Each mower has two swinging knives, so 1,200 of these pivots are needed a year. A knife 4 mm thick, with a 24.8 mm eye, must swing freely under a 6 mm carrier plate while pulling outward with 4 kN at 3,000 rpm. Between knife and plate lies a hardened washer, 3 mm thick with a 17 mm bore. The plate has a 16.2 mm hole. An M12 countersunk bolt, head 26.9 mm at 90°, comes from below and is tightened to 90 N m. The blade's cutting edge runs 12 mm below the knife's underside at the pivot, and the pivot must stay above it. Sand and stones hit everything.

A plain bolt would take 4 kN sideways on its thread, so the bush carries the pull and the bolt only clamps. The knife runs on a journal of 24 mm, loaded with 4,000 / (24 × 4) = 42 MPa. The journal is 4.5 mm long, which leaves the knife 0.5 mm of end play.

Above it a 16 mm spigot, 8 mm long, passes the washer and enters the plate by 5 mm. There it bears with about 56 MPa. Both steps have 0.5 mm root radii against cracking.

Below, a 37 mm flange holds the knife up and sinks the bolt's head out of reach of stones. It is 5 mm thick and stays 7 mm above the cutting edge.

Sand would wear a soft journal, while a bush hardened through could crack under blows. So it is turned from 16MnCr5, case-hardened, and ground where the knife runs.

The model, in FreeCAD:

```python
"""Pivot bush. From the face that the knife lies on."""

import FreeCAD as App
import Part
from FreeCAD import Vector

KNIFE_T = 4
BUSH_D = 24
BUSH_BORE = 12.2
BUSH_LONG = KNIFE_T + 0.5
BUSH_ROOT = 0.5
BUSH_FLANGE = (37, 5)
BUSH_SPIGOT = (16, 8)
PIVOT_HEAD = 26.9


def turn(points):
    """A profile of (radius, z), revolved about an upright axis."""
    corners = [Vector(r, 0, z) for r, z in points]
    profile = Part.Face(Part.makePolygon(corners + corners[:1]))
    return profile.revolve(Vector(0, 0, 0), Vector(0, 0, 1), 360)


def rim(shape, radius, z):
    """The circular edges of that radius at that height."""
    return [e for e in shape.Edges if isinstance(e.Curve, Part.Circle)
            and abs(e.Curve.Radius - radius) < 1e-4 and abs(e.Curve.Center.z - z) < 1e-4]


(flange, thick), (spigot, long), bore = BUSH_FLANGE, BUSH_SPIGOT, BUSH_BORE / 2
top = BUSH_LONG + long
part = turn([(PIVOT_HEAD / 2, -thick), (flange / 2 - 2, -thick), (flange / 2, 2 - thick), (flange / 2, 0), (BUSH_D / 2, 0), (BUSH_D / 2, BUSH_LONG),
             (spigot / 2, BUSH_LONG), (spigot / 2, top - 0.5), (spigot / 2 - 0.5, top), (bore, top), (bore, PIVOT_HEAD / 2 - bore - thick)])
part = part.makeFillet(BUSH_ROOT, rim(part, BUSH_D / 2, 0) + rim(part, spigot / 2, BUSH_LONG))

result = part
Part.show(result)
```
